- Closes the underside of a kettle jug round its mains control; removable for service.
- Datum: table and axis; the lever is at 180°.
- Trim ring above: meets the cover 52.5 mm up, 166 mm across; its spigot inside is 160.4 mm.
- Control: three pillars for 3 mm screws, radius 27 mm, at 60°, 180° and 300°, ending 28 mm up. Central socket 38 mm across, open below.
- Steam outlet: 13.5 mm across, 64 mm out at 157.5°, ending 29 mm up.
- Heating element: two mains pins at radius 47 mm, at 25° and 335°, ending 39.4 mm up; no drain may lie under them.
- Lever: 16 mm wide, moving between 39.8 and 47.5 mm height at the wall. It stays fitted when the cover comes off, and may be pushed with 30 N.
- Base deck: 21 mm up, with a spill channel at radius 47 mm.
- Carries the full jug, 26 N; steam, drips and seepage must get out.
- 200,000 a year.

Mains parts inside call for a flame-retardant plastic, and steam passing through for one that stands heat and moisture. I use polypropylene V0, moulded with 2 mm walls.

The floor lies 22 mm up. Eight pads, 6 mm across, carry the jug on the deck and leave a 1 mm gap by which steam escapes. A duct rises to 33 mm round the control's steam outlet, overlapping it by 4 mm, and ends in three slots of 9 × 2 mm, so steam and drips never meet the wiring. Any other water leaves by three 5 mm drains at radius 47 mm, over the deck's channel.

The lever's window is 17 mm wide and open up to the rim, so the cover drops off past the lever. Its sill, 39.5 mm up, is just under the lowered lever and takes a hard push. Three 6.4 mm wells sink the screw heads, and a 38.4 mm hole clears the socket.

CAD program (CadQuery, mm):

```python
"""Bottom cover."""

from math import radians, tan
import cadquery as cq

DRAFT = 1
WALL = 2
CLEAR = 3.3
WELL = 6.4
WAIST_R = 83
STEAM_R = 64
STEAM_ANGLE = 157.5
DUCT_D = 13.5
DUCT_Z = 33
SOCKET_R = 19
PILLAR_R = 27
PILLAR_Z = 28
LEVER_W = 16
COVER_Z = 22
SEAM_Z = 52.5
COVER = [(0, COVER_Z, 0), (73.3, COVER_Z, 14), (82.7, 39.5, 40), (WAIST_R, SEAM_Z, 0)]
WINDOW_W, WINDOW_Z = LEVER_W + 1, 39.5  # the cover's sill and the trim's spigot take a hard push off the lever's stem
PAD_R, PADS, VENTS, COVER_DRAIN_D = 60.5, 8, 3, 5
DECK_Z = 21
STORE_R = (40, 49)
DECK_SCREW_R = sum(STORE_R) / 2
CHANNEL_R = DECK_SCREW_R + 2.5


def beside(line, gap):
    """The same line of corners, moved to its left."""
    points = [cq.Vector(u, v) for u, v, _ in line]
    normals = [cq.Vector(a.y - b.y, b.x - a.x).normalized() for a, b in zip(points, points[1:])]
    moved = []
    for p, (_, _, radius), a, b in zip(points, line, normals[:1] + normals, normals + normals[-1:]):
        q = p + (a + b) * (gap / (1 + a.dot(b)))
        moved.append((q.x, q.y, radius and radius - gap))
    return moved


def filled(line):
    """The solid that a line from the axis encloses, closed at the height of its end."""
    points = [cq.Vector(u, v) for u, v, _ in line]
    profile = cq.Workplane("YZ").moveTo(points[0].x, points[0].y)
    for a, p, b, (_, _, radius) in zip(points, points[1:], points[2:], line[1:]):
        before, after = (p - a).normalized(), (b - p).normalized()
        trim = radius * tan(before.getAngle(after) / 2)
        start, end = p - before * trim, p + after * trim
        profile = profile.lineTo(start.x, start.y).tangentArcPoint((end.x, end.y), relative=False)
    r, z, _ = line[-1]
    return profile.lineTo(r, z).lineTo(0, z).close().revolve(360, (0, 0, 0), (0, 1, 0))


def post(places, d, height):
    """Drafted bosses or wells, d across at the tip; they hang if the height is negative."""
    root = d / 2 + abs(height) * tan(radians(DRAFT))
    cone = cq.Solid.makeCone(root, d / 2, abs(height), cq.Vector(0, 0, 0), cq.Vector(0, 0, 1 if height > 0 else -1))
    return places.eachpoint(cone)


def lever_window():
    """Open to the cover's rim, so that the cover comes off past the lever."""
    return (
        cq.Workplane("XY", origin=(-WAIST_R, 0, WINDOW_Z))
        .rect(16, WINDOW_W)
        .extrude(SEAM_Z - WINDOW_Z, taper=-DRAFT)
    )


bottom = cq.Workplane("XY", origin=(0, 0, COVER_Z))
floor = cq.Workplane("XY", origin=(0, 0, COVER_Z + WALL))

cover = filled(COVER).cut(filled(beside(COVER, WALL)))

duct = (
    cq.Workplane("YZ")
    .polyline([
        (DUCT_D / 2 + 0.1, COVER_Z),
        (DUCT_D / 2 + 1.9, COVER_Z),
        (DUCT_D / 2 + 1.7, DUCT_Z),
        (DUCT_D / 2 + 0.3, DUCT_Z),
    ])
    .close()
    .revolve(360, (0, 0, 0), (0, 1, 0))
    .translate((STEAM_R, 0, 0))
    .rotate((0, 0, 0), (0, 0, 1), STEAM_ANGLE)
)
cover = cover.union(duct.intersect(filled(beside(COVER, WALL / 2))))  # leads steam and drips to the vents, past all wiring

cover = (
    cover
    .union(post(floor, 2 * SOCKET_R + 3.5, 2.5))
    .union(post(floor.polarArray(PILLAR_R, 60, 360, 3), WELL + 2.6, PILLAR_Z - COVER_Z - WALL))
    .union(post(bottom.polarArray(PAD_R, 0, 360, PADS), 6, DECK_Z - COVER_Z))  # pads leave a gap for the steam
    .cut(post(bottom, 2 * SOCKET_R + 0.4, 5))
    .cut(post(bottom.polarArray(PILLAR_R, 60, 360, 3), WELL, PILLAR_Z - COVER_Z - WALL))
    .cut(bottom.polarArray(PILLAR_R, 60, 360, 3).circle(CLEAR / 2).extrude(8))
)

# drains, over the deck's channel and away from the element's pins
drains = bottom.polarArray(CHANNEL_R, 60, 360, 3).circle(COVER_DRAIN_D / 2).extrude(WALL + 1)
vents = (
    cq.Workplane("XY", origin=(0, 0, COVER_Z))
    .transformed(rotate=(0, 0, STEAM_ANGLE))
    .center(STEAM_R - 0.5, 0)
    .rarray(1, 3.5, 1, VENTS)
    .slot2D(9, 2)
    .extrude(WALL + 1)
)
cover = cover.cut(drains).cut(vents).cut(lever_window())

result = cover
```
